Upper housing of a steering servo; it closes the gearbox and carries the mounting holes. 200,000 a year; dust, damp air.

Datum: case centre at the lower joint; x toward the output, z up.

- Chassis: face at z 3.7, opening 41 × 20.5, holes on 48.8 × 10 clearing 4 mm sleeves.
- Middle case: rim 39.9 × 19.9; locating lip 1.05 inside it. Four 2 mm thread-forming screws at (±17.7, ±7.6) reach z 4.8.
- Output, x 10.1: bushing 9.06 across, z 11 to 13.5, loaded to 61 N; 6 mm shaft passes through. Horn sweeps above z 15.1.
- Output wheel: 17.3 across, top at z 7.75. Its lug (2.5 wide, radius 7.2, top z 10.2) must stop 95° either side of +x, at 0.31 N·m.
- Gear pins, 1.5 mm: x -0.9 to z 11.5, 36 N; x -9.9 to z 12. Gears below them end at z 9.35 (inside a 10.4 recess) and 10.55. The toothed rim round the recess is 14.6 across, z 8.15 to 10.55.

The 17.3 mm wheel and the 20.5 mm opening leave 1.6 mm a side for wall and clearances, so the gearbox walls are 0.95 mm. ABS, injection moulded with a straight pull and parted under the ears, suits such thin walls at this volume.

The ears are 2.5 mm thick, each with a low rib to the body. The bushing seat is a 9 mm bore, open below, so the roof over it takes upward thrust.

Two wedges tied to the roof and side walls stop the lug. At about 6 mm radius they take 0.31 / 0.006 = 52 N. Each is cored to avoid a thick lump.

The long pin's socket hangs into the gear's recess, where it holds 2 mm of pin. Two gussets brace it against the 36 N. The short pin's boss is slimmer, 3 mm across.

Screw pilots of 1.65 mm run up in corner bosses.

CAD program (CadQuery, mm):

```python
"""Top case. Here z runs from the servo's base: the lower joint, z 0 in the brief, is at z 23."""

import math
import cadquery as cq

CASE_L, CASE_W, CASE_H = 40, 20, 36
CORNER_R, EDGE_R, EDGE_BREAK = 0.8, 0.3, 0.15
HIGH_SEAM = 23
DRAFT, SHORT_DRAFT = 0.5, 1  # degrees, on deep and on shallow walls
WALL, GEARBOX_WALL, ROOF = 1.2, 0.95, 1.3
ROOM_R = 0.6
LEAD_IN = 0.3
EAR_Z, EAR_T, EAR_L, EAR_W, EAR_R = 26.7, 2.5, 55.4, 17.8, 1
MOUNT_D, MOUNT_PITCH_X, MOUNT_PITCH_Y = 4.5, 48.8, 10
RIB_L, RIB_H, RIB_T = 4.4, 1.8, 1.1
SHOULDER_DROP = 3  # at the motor end
NOSE_H, NOSE_IN = 3.5, 1  # the shaft end leans in at the top
PLATFORM_FOOT_X, PLATFORM_X, PLATFORM_W = -17.3, -14.4, 18.3
LABEL_X, LABEL_L, LABEL_W, LABEL_DEPTH = -8.3, 10.4, 16.8, 0.25
GROOVE_X, GROOVE_W, GROOVE_DEPTH = -2.2, 1.2, 0.4
TONGUE_R, TONGUE_GROOVE_R = 1.9, 3.3
DIMPLE_X, DIMPLE_Y, DIMPLE_D = 0.8, 4.9, 3.2
BOSS_D, BOSS_TOP_D, BOSS_H, BOSS_BLEND_R = 14, 10, 1.5, 1
COLLAR_D, COLLAR_H, SHAFT_HOLE_D = 8.4, 0.2, 6.6
STAGE_1 = (0.3, 10, 50, 20, 0.3)  # module, pinion teeth, wheel teeth, pressure angle, shift
STAGE_4 = (0.5, 11, 33, 25, 0.2)
OUTPUT_X = 10.1
MIDDLE_X = OUTPUT_X - STAGE_4[0] * (STAGE_4[1] + STAGE_4[2]) / 2
MOTOR_X = MIDDLE_X - STAGE_1[0] * (STAGE_1[1] + STAGE_1[2]) / 2
FACE_1, FACE_2, FACE_3, FACE_4 = 1, 1.2, 2.4, 4.5  # widths of the four wheels
END_PLAY, TOP_PLAY = 0.05, 0.15  # at the thrust face under each gear, and at those of the top case and the bushing
WHEEL_GAP = 0.4  # between wheels that overlap, for their float and rock
PAD_H, PAD_D = 0.2, 3.6  # thrust pads round the pins
GEAR_1_Z = HIGH_SEAM + PAD_H + END_PLAY
GEAR_2_Z = GEAR_1_Z + FACE_1 + WHEEL_GAP
GEAR_3_Z = GEAR_2_Z + FACE_2 + WHEEL_GAP
WHEEL_3_Z = GEAR_3_Z + FACE_4 + WHEEL_GAP
GEAR_TOP_Z = WHEEL_3_Z + FACE_3
WEB = 1.2  # webs and rims of the gears
PIN_D = 1.5
PIN_END_ROOM = 0.2
SOCKET_LEAD_IN = 0.2
LONG_PIN_L, LONG_PIN_Z, SHORT_PIN_L, SHORT_PIN_Z = 13, 21.5, 8, 27
SHORT_BOSS_D = 3  # the short pin's upper socket stays clear of the third gear's teeth
GUSSET_R, GUSSET_H, GUSSET_T = 4.6, 1.9, 0.9  # they brace the long pin's upper socket against the tooth loads
SPLINE_TOP_Z = 41.6
BUSH_D, BUSH_L, BUSH_Z = 9, 2.5, 34
OVERTRAVEL = 5
LUG_W = 2.5
LUG_TOP_Z = 33.2
STOP_Y, STOP_TIP_L, STOP_L, STOP_CORE_D = 4.9, 2, 5.4, 1.6
SCREW_X = 17.7
SCREW_Y = 7.6
PILOT_D = 1.65
TOP_BOSS_R = 1.75
MOUNT_PLACES = [(sx * MOUNT_PITCH_X / 2, sy * MOUNT_PITCH_Y / 2) for sx in (1, -1) for sy in (1, -1)]
SCREW_PLACES = [(sx * SCREW_X, sy * SCREW_Y) for sx in (1, -1) for sy in (1, -1)]


def lean(height, angle=DRAFT):
    """How far a drafted wall moves over a height."""
    return height * math.tan(math.radians(angle))


HIGH_L, HIGH_W = (size - 2 * lean(EAR_Z - HIGH_SEAM) for size in (CASE_L, CASE_W))
ROOF_Z = CASE_H - ROOF


def plate(length, width, radius=0, x=0, z=0):
    """A rectangle about x, at height z."""
    sketch = cq.Sketch().rect(length, width)
    if radius:
        sketch = sketch.vertices().fillet(radius).reset()
    return sketch.moved(cq.Location((x, 0, z)))


def drafted_plate(length, width, z_from, z_to, angle=DRAFT, radius=0, x=0):
    """A block that has the given size at z_from and narrows toward z_to."""
    inset = lean(abs(z_to - z_from), angle)
    end_radius = radius - inset if radius else 0
    return (
        cq.Workplane()
        .placeSketch(
            plate(length, width, radius, x, z_from),
            plate(length - 2 * inset, width - 2 * inset, end_radius, x, z_to),
        )
        .loft(ruled=True)
    )


def post(x, y, d, z_from, z_to, angle=SHORT_DRAFT):
    """A round boss or hole that is d across at z_from and narrows toward z_to."""
    height = abs(z_to - z_from)
    start, way = cq.Vector(x, y, z_from), cq.Vector(0, 0, math.copysign(1, z_to - z_from))
    if not angle:
        return cq.Solid.makeCylinder(d / 2, height, start, way)
    return cq.Solid.makeCone(d / 2, d / 2 - lean(height, angle), height, start, way)


def lead_in(x, y, d, z, way, size=LEAD_IN):
    """The chamfer at the mouth of a hole that runs up (way 1) or down (way -1) from z."""
    return post(x, y, d + 2 * size, z, z + way * size, 45)


def pin_socket(x, d, mouth, floor, chamfer_size):
    """The round, blind socket of a gear pin, with its lead-in."""
    socket = cq.Workplane(obj=post(x, 0, d, mouth, floor, 0))
    return socket.union(lead_in(x, 0, d, mouth, math.copysign(1, floor - mouth), chamfer_size))


def side_prism(points, width):
    """An outline in x and z, drawn out across the case."""
    return cq.Workplane("XZ").polyline(points).close().extrude(width / 2, both=True)


def room_outline(length, width, boss_r, radius=ROOM_R):
    """The inside of a case piece: a rectangle less the four screw bosses."""
    x, y = SCREW_X - boss_r + 0.01, SCREW_Y - boss_r + 0.01
    return (
        cq.Sketch()
        .rect(length, width)
        .rarray(2 * (SCREW_X + boss_r), 2 * (SCREW_Y + boss_r), 2, 2)
        .rect(4 * boss_r, 4 * boss_r, mode="s")
        .reset()
        .vertices(cq.selectors.BoxSelector((-x, -y, -1), (x, y, 1)))
        .fillet(boss_r)
        .reset()
        .vertices(">X or <X or >Y or <Y")
        .fillet(radius)
        .reset()
    )


def shoulder_z(x):
    """Height of the top case's sloping shoulder."""
    return CASE_H - SHOULDER_DROP * (GROOVE_X - x) / (GROOVE_X + CASE_L / 2)


def top_case_skin():
    """The outside of the top case, solid."""
    end = CASE_L / 2
    ramp = [(PLATFORM_FOOT_X, CASE_H - SHOULDER_DROP), (PLATFORM_X, CASE_H), (0, CASE_H), (0, CASE_H - SHOULDER_DROP)]
    platform = (
        drafted_plate(CASE_L / 2, PLATFORM_W + 2 * lean(SHOULDER_DROP, 2), CASE_H - SHOULDER_DROP, CASE_H, 2,
                      x=GROOVE_X + GROOVE_W / 2 - CASE_L / 4)
        .intersect(side_prism(ramp, CASE_W))
        .edges()
        .filter(lambda e: e.Center().z > CASE_H - SHOULDER_DROP + 0.1 and e.Center().x < GROOVE_X)
        .fillet(EDGE_R)
    )
    ears = drafted_plate(EAR_L, EAR_W, EAR_Z, EAR_Z + EAR_T, SHORT_DRAFT, EAR_R).faces(">Z").edges().fillet(EDGE_R)
    boss = (
        cq.Workplane(obj=cq.Solid.makeCone(BOSS_D / 2, BOSS_TOP_D / 2, BOSS_H, cq.Vector(OUTPUT_X, 0, CASE_H), cq.Vector(0, 0, 1)))
        .faces(">Z")
        .edges()
        .fillet(BOSS_BLEND_R)
        .union(post(OUTPUT_X, 0, COLLAR_D, CASE_H + BOSS_H, CASE_H + BOSS_H + COLLAR_H, 45))
    )

    # Hood: sloping shoulder, flat top, leaning nose, all edges rounded
    nose_x = end - lean(CASE_H - NOSE_H - EAR_Z, SHORT_DRAFT)

    def is_crease(e):
        return abs(e.Center().x - GROOVE_X) < 0.01 or abs(e.Center().z - CASE_H + NOSE_H) < 0.01

    hood = (
        drafted_plate(CASE_L, CASE_W, EAR_Z, CASE_H, SHORT_DRAFT)
        .cut(side_prism([(-end, shoulder_z(-end)), (GROOVE_X, CASE_H), (-end, CASE_H)], 2 * CASE_W))
        .cut(side_prism([(nose_x, CASE_H - NOSE_H), (end, CASE_H - NOSE_H), (end, CASE_H), (nose_x - NOSE_IN, CASE_H)], 2 * CASE_W))
        .edges()
        .filter(lambda e: e.Center().z > EAR_Z + 0.1 and not is_crease(e))
        .fillet(CORNER_R)
    )

    # Skirt, from the mould's parting under the ears down to the seam, where its broken edge shows as a fine line
    rim_r = CORNER_R - lean(EAR_Z - HIGH_SEAM)
    skirt = (
        cq.Workplane()
        .placeSketch(plate(HIGH_L, HIGH_W, rim_r, z=HIGH_SEAM + EDGE_BREAK))
        .add(hood.faces("<Z"))
        .loft(ruled=True)
    )
    skin = (
        hood.union(skirt)
        .union(drafted_plate(HIGH_L, HIGH_W, HIGH_SEAM + EDGE_BREAK, HIGH_SEAM, 45, rim_r))
        .union(platform)
        .union(ears)
        .union(boss)
        .edges("%CIRCLE")
        .filter(lambda e: abs(e.radius() - BOSS_D / 2) < 0.01)
        .fillet(BOSS_BLEND_R)
    )
    for way in (1, -1):
        foot = EAR_Z + EAR_T
        skin = skin.union(side_prism([(way * (end - 0.5), foot), (way * (end + RIB_L), foot), (way * (end - 0.5), foot + RIB_H)], RIB_T))

    # Label field, the groove round its tongue, and two dimples
    skin = skin.cut(drafted_plate(LABEL_L, LABEL_W, CASE_H, CASE_H - LABEL_DEPTH, 10, 0.4, LABEL_X))
    bend_y = math.sqrt(TONGUE_GROOVE_R**2 - GROOVE_W**2)
    groove = (
        cq.Workplane("XY", origin=(GROOVE_X, 0, CASE_H))
        .moveTo(0, -CASE_W / 2)
        .lineTo(GROOVE_W, -CASE_W / 2)
        .lineTo(GROOVE_W, -bend_y)
        .threePointArc((TONGUE_GROOVE_R, 0), (GROOVE_W, bend_y))
        .lineTo(GROOVE_W, CASE_W / 2)
        .lineTo(0, CASE_W / 2)
        .lineTo(0, TONGUE_R)
        .threePointArc((TONGUE_R, 0), (0, -TONGUE_R))
        .close()
        .extrude(-GROOVE_DEPTH)
    )
    skin = skin.cut(groove)
    for y in (DIMPLE_Y, -DIMPLE_Y):
        skin = skin.cut(post(DIMPLE_X, y, DIMPLE_D, CASE_H, CASE_H - GROOVE_DEPTH, 10))
    return skin


def gearbox_room():
    """The hollow of the top case: it follows the shoulder at the sides and rises under the platform."""
    end = HIGH_L / 2
    foot_x = PLATFORM_FOOT_X + ROOF / 2
    roof_line = side_prism(
        [(-end, HIGH_SEAM), (-end, shoulder_z(-end) - ROOF), (GROOVE_X, ROOF_Z), (end - GEARBOX_WALL - NOSE_IN, ROOF_Z),
         (end - GEARBOX_WALL, CASE_H - NOSE_H - ROOF / 2), (end, CASE_H - NOSE_H - ROOF / 2), (end, HIGH_SEAM)],
        CASE_W,
    ).union(side_prism(
        [(foot_x, HIGH_SEAM), (foot_x, ROOF_Z - SHOULDER_DROP), (PLATFORM_X + ROOF / 2, ROOF_Z), (0, ROOF_Z), (0, HIGH_SEAM)],
        PLATFORM_W - 2 * WALL,
    ))
    length, width = HIGH_L - 2 * GEARBOX_WALL, HIGH_W - 2 * GEARBOX_WALL
    inset = lean(ROOF_Z - HIGH_SEAM)
    floor = room_outline(length, width, TOP_BOSS_R)
    ceiling = room_outline(length - 2 * inset, width - 2 * inset, TOP_BOSS_R + inset, ROOM_R - inset)
    return (
        cq.Workplane()
        .placeSketch(floor.moved(cq.Location((0, 0, HIGH_SEAM))), ceiling.moved(cq.Location((0, 0, ROOF_Z))))
        .loft(ruled=True)
        .intersect(roof_line)
    )


def lug_stop():
    """A cored wedge whose face lies flat on the lug at the end of the overtravel."""
    wall_y, low, over = (CASE_W - GEARBOX_WALL) / 2, WHEEL_3_Z, math.radians(OVERTRAVEL)
    inner_x, outer_x = (OUTPUT_X - (LUG_W / 2 - lean(ROOF_Z - LUG_TOP_Z)) / math.cos(over) - y * math.tan(over) for y in (STOP_Y, wall_y))
    return (
        cq.Workplane("XY", origin=(0, 0, ROOF_Z))
        .polyline([(inner_x, STOP_Y), (outer_x, wall_y), (outer_x - STOP_L, wall_y), (inner_x - STOP_TIP_L, STOP_Y)])
        .close()
        .extrude(low - ROOF_Z, taper=DRAFT)
        .cut(post(outer_x - GEARBOX_WALL - STOP_CORE_D / 2, CASE_W / 2 - WALL - STOP_CORE_D / 2, STOP_CORE_D, low, ROOF_Z))
    )


case = top_case_skin().cut(gearbox_room())
for x, y in MOUNT_PLACES:
    case = case.cut(post(x, y, MOUNT_D, EAR_Z + EAR_T, EAR_Z))
    case = case.cut(post(x, y, MOUNT_D + 2 * EDGE_BREAK, EAR_Z + EAR_T, EAR_Z + EAR_T - LEAD_IN, 45))

# Two stops for the lug of the output gear, tied to the roof and the side walls
stop = lug_stop()
case = case.union(stop).union(stop.mirror("XZ"))

# Seat of the bushing
case = (
    case.union(post(OUTPUT_X, 0, BUSH_D + 2 * WALL, ROOF_Z, BUSH_Z))
    .cut(post(OUTPUT_X, 0, BUSH_D, BUSH_Z, BUSH_Z + BUSH_L, 0))
    .cut(lead_in(OUTPUT_X, 0, BUSH_D, BUSH_Z, 1))
    .cut(post(OUTPUT_X, 0, SHAFT_HOLE_D, BUSH_Z, SPLINE_TOP_Z, 0))
)

# Sockets of the gear pins; that of the long pin has two gussets
gussets = (
    cq.Workplane("YZ", origin=(MIDDLE_X, 0, 0))
    .polyline([(-GUSSET_R, ROOF_Z), (-PIN_D, ROOF_Z - GUSSET_H), (PIN_D, ROOF_Z - GUSSET_H), (GUSSET_R, ROOF_Z)])
    .close()
    .extrude(GUSSET_T / 2, both=True)
)
case = case.union(gussets)
for x, d, gear_top, pin_top in ((MIDDLE_X, PAD_D, WHEEL_3_Z + WEB, LONG_PIN_Z + LONG_PIN_L), (MOTOR_X, SHORT_BOSS_D, GEAR_TOP_Z, SHORT_PIN_Z + SHORT_PIN_L)):
    case = case.union(post(x, 0, d, ROOF_Z, gear_top + TOP_PLAY))
    case = case.cut(pin_socket(x, PIN_D, gear_top + TOP_PLAY, pin_top + PIN_END_ROOM, SOCKET_LEAD_IN))

# Pilot holes of the case screws, cored up to the roof
for x, y in SCREW_PLACES:
    case = case.cut(post(x, y, PILOT_D, HIGH_SEAM, min(shoulder_z(x), CASE_H) - ROOF, DRAFT))
    case = case.cut(lead_in(x, y, PILOT_D, HIGH_SEAM, 1, 0.25))

result = case
```
